A palletizing robot stands on a four-legged steel portal, and this beam joins the tops of two legs and carries the edge of the 30 mm top plate. The legs are 200 mm square tubes, 800 mm apart face to face; the beam's top is level with theirs, and bags pass below, so it has 200 mm of height. The robot's bolts load the plate above it at 275 mm to each side of mid-span, with up to 19 kN each when the arm brakes at full stretch; the hall is dusty, and we need 600 beams a year.

The beam must be stiff rather than strong, because any sag tilts a robot that reaches over 3 m. I take S355 box section, 200 x 100 mm with a 6 mm wall, and saw it to 800 mm so that it fits square between the legs and can be welded all round.

The 200 mm width matches the legs, so load passes from wall to wall, and the plate gets a broad seat. A height of 100 mm uses half the room. Each load acts 125 mm from a leg, so the moment is 19 kN × 0.125 m = 2.4 kN m; over a section modulus of about 120 cm³ that gives 20 MPa. Sag stays near 0.15 mm even if the ends were free to turn.

A closed section also resists twist when the plate's load lies off its centre line. There are no holes: sawing is the only operation before welding, and paint follows on the finished stand.

CAD program (FreeCAD, mm):

```python
"""Pedestal cross beam, drawn on end: z runs along it from one sawn end (mid-span is z = 400), x across its width and y over its height, both from the middle."""

import FreeCAD as App
import Part
from FreeCAD import Vector

PEDESTAL_Y = 1200
LEG, BEAM_H, BOX_WALL, BOX_R = 200, 100, 6, 9


def centred(w, h, r, length):
    """A bar w by h about the z axis, its long edges rounded to r."""
    bar = Part.makeBox(w, h, length, Vector(-w / 2, -h / 2, 0))
    return bar.makeFillet(r, [e for e in bar.Edges if abs(e.CenterOfMass.z - length / 2) < 1e-6])


def box_section(w, h, length):
    outer = centred(w, h, BOX_R, length)
    inner = centred(w - 2 * BOX_WALL, h - 2 * BOX_WALL, BOX_R - BOX_WALL, length)
    return outer.cut(inner)


result = box_section(LEG, BEAM_H, PEDESTAL_Y - 2 * LEG)
Part.show(result)
```
